A toothed belt drives the middle one of three nested shafts in a robot's forearm, and this pulley takes its pull. Take the rear face of that shaft's rear bearing as zero and measure backward. The steel shaft, 25.01 mm across, ends at 11 mm. The bearing's inner ring is 28.8 mm across, and a circlip just behind the bearing leaves 29 mm free. The outer shaft's hub surrounds the place up to 20.5 mm, with a bore of 37 mm at its narrowest. A 5 mm hole through its wall, at 5.3 mm, lets in a set screw and its key. A 24 mm coupling turns on the axis from 15 to 53 mm. The belt has 5 mm round teeth, is 9 mm wide and centred at 40 mm; its other pulley has 32 teeth and a rim behind the belt, and the ratio is 1:1. Peak torque is 2.4 N m, speed 4,400 rpm and temperature up to 65 °C. Yearly need: 1,500.

The belt runs 29 mm behind the shaft's end, so the pulley is a bell. Its 32 teeth overhang a long hub, bored 26.5 mm to clear the coupling by 1.25 mm all round. Outside, the hub is 35 mm, which leaves 1 mm in the surrounding bore. The last 2.2 mm narrow to 28 mm, to pass the circlip and touch only the bearing's inner ring.

Aluminium keeps the overhung mass low. It also grows more than the steel shaft, so the 24.94 mm bore is 0.07 mm tight. At 65 °C it loses about 0.013 mm of that. The fit stretches the bore by at most 0.07 / 25, or about 200 MPa, which 7075-T6 bears easily. The pulley goes on warm, and an M4 set screw backs up the grip.

It is turned from bar and its belt grooves are milled. One 53 mm rim guides the belt at the front.

CAD program (build123d, mm):

```python
"""A5 pulley, for the middle shaft. Its open rear end lies on z = 0; z runs forward, to the bearing's rear face at z = 45.5."""

import math
from collections import namedtuple
from itertools import accumulate
from build123d import *

STOCK = 4
DRAFT = 2
LEAD = 0.5  # lead-in chamfer of every seat
WARM_SEAT = {12: 0.03, 25: 0.04, 35: 0.05}  # of a hub that goes on warm (S7), by its bore
ALUMINIUM_SEAT = 0.02  # more for an aluminium hub, which then still grips its steel shaft at 65 C
PITCH = {3: 0.5, 4: 0.7, 5: 0.8, 6: 1, 8: 1.25, 10: 1.5, 12: 1.75}
TAP_DRILL = {3: 2.5, 4: 3.3, 5: 4.2, 6: 5, 8: 6.8, 10: 8.5, 12: 10.2}
SPLINE_ANGLE = 25
SPLINE_SHIFT = -0.1
SPLINE_PLAY = 0.05
Grub = namedtuple("Grub", "size length bore z")  # ISO 4026 set screw in a hub, on its -x side
Ring = namedtuple("Ring", "pcd count size start", defaults=[0])  # a circle of screws
Motor = namedtuple("Motor", "square corner length flange pilot bolts hole shaft shaft_length key key_way end_thread rotor slot", defaults=[0])
BELT_TAKE_UP = 2  # the A4 and A5 motors slide so far each way in their slots: inward to lay a belt on, outward to tighten it
WRIST_MOTOR = Motor(72, 90, 200, 9, 60, Ring(75, 4, 5, 45), 5.5, 14, 30, 5, 2.3, 0, 36, BELT_TAKE_UP)
RAMP_ANGLE = 30
Belt = namedtuple("Belt", "pitch teeth centres dip land back groove groove_depth face hub hub_length flange bore")  # dip: slope of the span under an idler
ARM_BELT = Belt(5, 32, 95, 0, 0.57, 1.17, 3.4, 2.2, 11, 30, 8, 55, WRIST_MOTOR.shaft)  # HTD 5M, 350 long
Bearing = namedtuple("Bearing", "bore outer width inner_ring")
B6805 = Bearing(25, 37, 7, 28.8)


def level(z, side=1, x=0, y=0):
    """A face that looks up or down."""
    return Plane((x, y, z), x_dir=(1, 0, 0), z_dir=(0, 0, side))


def radial(r, angle, z, side=1):
    """A face on an upright cylinder."""
    return Plane((*polar(r, angle), z), x_dir=(0, 0, 1), z_dir=(*polar(side, angle), 0))


def polar(r, angle):
    return r * math.cos(math.radians(angle)), r * math.sin(math.radians(angle))


def lean(height, angle=DRAFT):
    return height * math.tan(math.radians(angle))


def outline(*corners):
    """A polygon; a third number rounds that corner."""
    with BuildSketch() as sketch:
        with BuildLine():
            Polyline(*[corner[:2] for corner in corners], close=True)
        make_face()
        for x, y, radius in (corner for corner in corners if len(corner) > 2):
            fillet(sketch.vertices().sort_by_distance((x, y, 0))[0], radius)
    return sketch.sketch


def turned(*profile, on=Plane.XY):
    """A solid of revolution about the plane's normal, through (diameter, height) or (diameter, height, corner radius)."""
    with BuildPart() as solid:
        with BuildSketch(Plane(on.origin, on.x_dir, -on.y_dir)):
            add(outline(*[(d / 2, *rest) for d, *rest in profile]))
        revolve(axis=Axis(on.origin, on.z_dir))
    return solid.part


def prism(sketch, on, height, taper=0):
    with BuildPart() as solid:
        with BuildSketch(on):
            add(sketch)
        extrude(amount=height, dir=on.z_dir, taper=taper)
    return solid.part


def rounded_box(width, height, radius, at=(0, 0)):
    with BuildSketch() as sketch:
        with Locations(at):
            RectangleRounded(width, height, radius)
    return sketch.sketch


CENTRE = ((0, 0),)
Facing = namedtuple("Facing", "name on d over cored", defaults=[STOCK + 1, 0])
Pad = namedtuple("Pad", "name on size over", defaults=[STOCK + 1])
Recess = namedtuple("Recess", "name on d depth over cored fit at ramp", defaults=[0, 0, False, CENTRE, 0])
Spigot = namedtuple("Spigot", "name on d depth outer")
Window = namedtuple("Window", "name on size radius depth")
ArcSlot = namedtuple("ArcSlot", "name on r angles width depth")
Groove = namedtuple("Groove", "name on bore d width")
Drilled = namedtuple("Drilled", "name on at d depth reamed", defaults=[False])
Tapped = namedtuple("Tapped", "name on at size depth pitch hole", defaults=[None, None])


def tap_drill(cut):
    """Diameter and full depth of the hole under a thread."""
    pitch = cut.pitch or PITCH[cut.size]
    return cut.size - cut.pitch if cut.pitch else TAP_DRILL[cut.size], cut.hole or cut.depth + 3 * pitch


def drill_point(d):
    return d / 2 / math.tan(math.radians(70))


def lead_of(cut):
    """Depth and width of a recess's lead-in."""
    return (cut.ramp, lean(cut.ramp, RAMP_ANGLE)) if cut.ramp else (LEAD, LEAD)


def removed_by(cut):
    """What one feature takes away, about the origin of its face."""
    if isinstance(cut, Facing):
        return turned((0, 0), (cut.d, 0), (cut.d, cut.over), (0, cut.over))
    if isinstance(cut, Pad):
        return prism(rounded_box(*cut.size, 1), Plane.XY, cut.over)
    if isinstance(cut, Recess):
        depth, width = lead_of(cut)
        mouth = [(cut.d, -depth), (cut.d + 2 * width, 0)] if cut.fit else [(cut.d, cut.over)]
        return turned((0, -cut.depth), (cut.d, -cut.depth), *mouth, (0, cut.over))
    if isinstance(cut, Spigot):
        return turned((cut.d, -cut.depth), (cut.outer, -cut.depth), (cut.outer, 0), (cut.d - 2 * LEAD, 0), (cut.d, -LEAD))
    if isinstance(cut, Window):
        return prism(rounded_box(*cut.size, cut.radius), level(-cut.depth), cut.depth)
    if isinstance(cut, ArcSlot):
        with BuildSketch() as slot:
            SlotArc(Edge.make_circle(cut.r, start_angle=cut.angles[0], end_angle=cut.angles[1]), cut.width)
        return prism(slot.sketch, level(-cut.depth), cut.depth)
    if isinstance(cut, Groove):
        return turned((0, 0), (cut.d, 0), (cut.d, cut.width), (0, cut.width))
    if isinstance(cut, Drilled):
        return turned((0, -cut.depth - drill_point(cut.d)), (cut.d, -cut.depth), (cut.d, 0.5), (0, 0.5))
    d, depth = tap_drill(cut)
    return turned((0, -depth - drill_point(d)), (d, -depth), (d, -cut.depth), (cut.size, -cut.depth), (cut.size, 0.5), (0, 0.5))


def places(cut):
    return [cut.on.location * Pos(x, y) for x, y in getattr(cut, "at", CENTRE)]


def machined(blank, cuts, cores=()):
    """The finished piece: the blank, less its cores, less its machined features."""
    with BuildPart() as piece:
        add(blank)
        for core in cores:
            add(core, mode=Mode.SUBTRACT)
        add([place * chips for cut in cuts for chips in [removed_by(cut)] for place in places(cut)], mode=Mode.SUBTRACT)
    return piece.part


def grub_thread(grub, hub):
    return Tapped("set screw", radial(hub / 2, 180, grub.z), CENTRE, grub.size, (hub - grub.bore) / 2 + 2.5)


def pitch_radius(belt):
    return belt.pitch * belt.teeth / (2 * math.pi)


def stepped(steps, inside=False):
    """The corners of a stepped outline as (diameter, z), with a lead-in at both ends."""
    ends = [0, *accumulate(step[1] for step in steps)]
    corners = list(dict.fromkeys(corner for (d, _, *cone), z0, z1 in zip(steps, ends, ends[1:]) for corner in ((d, z0), (*(cone or [d]), z1))))
    (d0, _), (d1, top), edge = corners[0], corners[-1], 2 * LEAD * (1 if inside else -1)
    return [(d0 + edge, 0), (d0, LEAD), *corners[1:-1], (d1, top - LEAD), (d1 + edge, top)]


def turned_piece(outside, inside=None):
    corners = stepped(outside)
    return turned(*corners, *(stepped(inside, True)[::-1] if inside else [(0, corners[-1][1]), (0, 0)]))


BACKLASH = 0.06  # modules, off each tooth of a gear


def half_tooth(module, teeth, r, pressure=20, thicker=-BACKLASH):
    """Half the angle of an involute tooth at that radius; it is thicker than half the pitch by so many modules."""
    def involute(angle):
        return math.tan(angle) - angle

    base = module * teeth / 2 * math.cos(math.radians(pressure))
    return (math.pi / 2 + thicker) / teeth + involute(math.radians(pressure)) - involute(math.acos(min(base / r, 1)))


SplineSizes = namedtuple("SplineSizes", "teeth tip root bore neck")  # bore: of the hub


def spline_sizes(spline):
    return SplineSizes(round(spline.d / spline.module) - 2, *(spline.d - k * spline.module for k in (-2 * SPLINE_SHIFT, 4.5 - 2 * SPLINE_SHIFT, 3, 5)))


def spline_corners(spline, hub=False):
    """The outline of the shaft or of the hub's hole; a tooth of the shaft lies on +x."""
    size = spline_sizes(spline)
    pitch = size.teeth * spline.module
    thicker = 2 * lean(SPLINE_SHIFT, SPLINE_ANGLE) - (0 if hub else SPLINE_PLAY / spline.module)
    flank = [(d / 2, math.degrees(half_tooth(spline.module, size.teeth, d / 2, SPLINE_ANGLE, thicker)))
             for d in ((size.bore - 0.1, pitch, spline.d + 0.1) if hub else (size.root, pitch, size.tip + 0.1))]
    return [polar(r, 360 * k / size.teeth + side * half) for k in range(size.teeth) for side in (-1, 1) for r, half in flank[::-side]]


Hub = namedtuple("Hub", "outside inside keyways cuts spline", defaults=[(), (), None])


def keyed_hub(hub):
    with BuildPart() as piece:
        add(turned_piece(hub.outside, hub.inside))
        for sizes in hub.keyways:
            add(key_bar(*sizes), mode=Mode.SUBTRACT)
        if hub.spline:
            with BuildSketch():
                Polygon(*spline_corners(hub.spline, True), align=None)
            extrude(amount=stepped(hub.inside)[-1][1], mode=Mode.SUBTRACT)
    return machined(piece.part, hub.cuts) if hub.cuts else piece.part


def warm_bore(bearing):
    """The bore of a hub that shares its shaft's seat with that bearing."""
    return bearing.bore - WARM_SEAT[bearing.bore]


def pulley_diameter(belt):
    return round(2 * (pitch_radius(belt) - belt.land), 2)


PULLEY_HEAD = [(pulley_diameter(ARM_BELT), ARM_BELT.face), (53, 1.5)]
A5_PULLEY_GRUB = Grub(4, 4, B6805.bore, 40.2)
A5_PULLEY = Hub([*PULLEY_HEAD, (35, 30.8), (28, 2.2)], [(26.5, 34.5), (warm_bore(B6805) - ALUMINIUM_SEAT, 11)], cuts=[grub_thread(A5_PULLEY_GRUB, 35)])


def key_bar(width, reach, z0, z1):
    """A key or keyway along +x, out to reach from the axis."""
    return prism(outline((0, -width / 2), (reach, -width / 2), (reach, width / 2), (0, width / 2)), level(z0), z1 - z0)


hub = A5_PULLEY

with BuildPart() as pulley:
    add(keyed_hub(hub))
    with BuildSketch():
        with PolarLocations(pulley_diameter(ARM_BELT) / 2, ARM_BELT.teeth):
            SlotOverall(2 * ARM_BELT.groove_depth, ARM_BELT.groove)
    extrude(amount=ARM_BELT.face, mode=Mode.SUBTRACT)

result = pulley.part
```
